1. Job: one sheet of the stator core of a 1.5 kW servo motor. The stack is 45 mm long and carries twelve coils, one to a tooth, round a ten-pole rotor.
2. Rotor: 80 mm over its band, with 0.5 mm of clear gap.
3. Housing: an aluminium frame with a 120 mm bore goes on at 160 °C and must still grip at 105 °C against 21.5 N m. A 4 mm pin stands 2 mm into this bore at the bottom, in line with a tooth, and sets the stack's angle.
4. Coils: 60 turns of 0.8 mm wire each, laid in place by a needle that comes from the bore and needs a lane of about 3 mm. The slots are lined with 0.25 mm film.
5. End insulators: each has a 2.4 mm peg on its tooth's centreline, 54.3 mm from the axis.
6. The sheets must be joined into one stack before winding.
7. Quantity: sheets for 8,000 stacks a year.

Flux alternates at 167 Hz at 2000 rpm, so the core is thin electrical steel, M400-50A in 0.5 mm. Ninety make a stack, and at 720,000 a year a progressive die is the only sensible tool, and every feature must be a plain cut.

The ring is closed, with a bore of 81. Teeth are 11 wide. Each sends its flux both ways round, so the ring behind a slot needs about half of that; it has 5.7 mm. Slot mouths are 3 wide for the needle, and slot corners have 0.5 radii.

The outside is 120.2. At 160 °C the frame opens by about 0.39, which leaves 0.19 to drop the stack in. Cold, the grip is 0.2, and 0.08 remains at 105 °C.

Holes of 2.5 take the pegs. A notch 4.2 wide and 2.5 deep clears the pin. Four half-round grooves of 1 mm radius keep the weld seams below the outside. Notch and grooves lie behind teeth, where the ring is deepest.

The model, in CadQuery:

```python
"""Stator lamination."""

from math import cos, radians, sin, tan
import cadquery as cq

SLOTS = 12
SHEET_T = 0.5
STATOR_D, STATOR_BORE = 120, 81
STATOR_SHRINK = 0.2  # the frame goes on at 160 C; at the loose limit it grips up to 140 C, and holds 280 N m at 105 C
TOOTH_W, SHOE_X, YOKE_X, SLOT_MOUTH, SLOT_R, WELD_GROOVE_D, WELD_ANGLE = 11, 42, 52.5, 3, 0.5, 2, 30
STACK_NOTCH = (4.2, 2.4)
CHEEK_OUT = 54.3
PEG_HOLE = 2.5


def round_slot(side):
    """Corners (x, y, radius) along the tooth on +x, carried on over the slot's floor and back along the next tooth."""
    half, floor = radians(180 / SLOTS), side[-1][0]
    other = [(x * cos(2 * half) + y * sin(2 * half), x * sin(2 * half) - y * cos(2 * half), r) for x, y, r in side]
    return [*side, (floor, floor * tan(half), 0), *other[::-1]]


def slot_outline():
    half = radians(180 / SLOTS)
    mouth = lambda x: x * tan(half) - SLOT_MOUTH / 2 / cos(half)
    inner = STATOR_BORE / 2 - 3
    return round_slot([(inner, mouth(inner), 0), (SHOE_X, mouth(SHOE_X), SLOT_R), (SHOE_X, TOOTH_W / 2, SLOT_R), (YOKE_X, TOOTH_W / 2, SLOT_R)])


slot = cq.Workplane("XY").polyline([p[:2] for p in slot_outline()]).close().extrude(SHEET_T)
corners = [
    slot.edges(cq.selectors.NearestToPointSelector((x, y, SHEET_T / 2))).val()
    for x, y, r in slot_outline() if r
]
slot = slot.newObject(corners).fillet(SLOT_R)

lamination = (
    cq.Workplane("XY")
    .circle((STATOR_D + STATOR_SHRINK) / 2)
    .circle(STATOR_BORE / 2)
    .polarArray(CHEEK_OUT, 0, 360, SLOTS)
    .circle(PEG_HOLE / 2)
    .extrude(SHEET_T)
)
for i in range(SLOTS):
    lamination = lamination.cut(slot.rotate((0, 0, 0), (0, 0, 1), i * 360 / SLOTS))
lamination = (
    lamination
    .polarArray(STATOR_D / 2, WELD_ANGLE, 360, 4)
    .circle(WELD_GROOVE_D / 2)
    .cutBlind(SHEET_T)
    .moveTo(0, -STATOR_D / 2)
    .rect(STACK_NOTCH[0], 2 * STACK_NOTCH[1])
    .cutBlind(SHEET_T)
)

result = lamination
```
